Thin-walled channels hold the suspension arms of a rover. Below each arm, two M5 bolts cross the open part of a channel, and tightening either would pull the legs together. This part keeps them apart.

- Distance between the legs' inner faces: 40.2 mm.
- Bolt: M5, through 5.5 mm holes in both legs.
- Measured from the bolt's axis, the arm's underside is 6 mm above and the legs' free edge 6 mm below.
- Load: the bolt's clamping force, taken as 4 kN.
- It is slid in from below before the bolt passes, outdoors or on a bench.
- 16 a year.

Clamping force alone decides this one. A plain tube round the bolt takes it in pure compression: 10 mm outside and 5.5 mm inside leave 55 mm², so 4 kN gives 73 MPa. At the ends, inside the small chamfers, it is about 100 MPa, still well within 6061-T6.

The 10 mm diameter also stays 1 mm clear of the arm above and seats wholly on the leg, 1 mm from its edge. The length is 40.2 mm, equal to the gap, so the legs stay parallel.

I turn it from bar and face both ends square, since a slanted end would bend the bolt. Chamfers of 0.3 mm let the bolt find its way and leave no burr under the leg.

The part in build123d (millimetres):

```python
"""Channel spacer."""

import math
from build123d import *

CLEAR = {3: 3.4, 4: 4.5, 5: 5.5, 6: 6.6}
CHANNEL_WALL = 2.28
ARM_W = 40
ARM_WALL = 1.6
ARM_SLOT = ARM_W + 0.2
CHANNEL_W = ARM_SLOT + 2 * CHANNEL_WALL
ARM_SLEEVE_L = (ARM_W + ARM_SLOT) / 2 - ARM_WALL  # length of another part, a sleeve inside the hollow arm; it doesn't shape this spacer
SPACER_D = 10


def chamfered(points):
    """A half section (r, z); a third number breaks that corner."""
    out = []
    for k, (r, z, *edge) in enumerate(points):
        if not edge:
            out.append((r, z))
        for other in (points[k - 1], points[(k + 1) % len(points)]) if edge else ():
            share = edge[0] / math.dist((r, z), other[:2])
            out.append((r + (other[0] - r) * share, z + (other[1] - z) * share))
    return out


def half_section(points):
    with BuildSketch(Plane.XZ) as section:
        with BuildLine():
            Polyline(chamfered(points), close=True)
        make_face()
    return section.sketch


def bush_section(outside, bore, length, edge=0.3):
    return [(bore / 2, 0, edge), (outside / 2, 0, edge), (outside / 2, length, edge), (bore / 2, length, edge)]


ARM_SLEEVE_SECTION, CHANNEL_SPACER_SECTION, PLATE_SPACER_SECTION = (bush_section(SPACER_D, CLEAR[5], length) for length in (ARM_SLEEVE_L, ARM_SLOT, CHANNEL_W))
section = CHANNEL_SPACER_SECTION

with BuildPart() as bush:
    revolve(half_section(section), Axis.Z)

result = bush.part
```
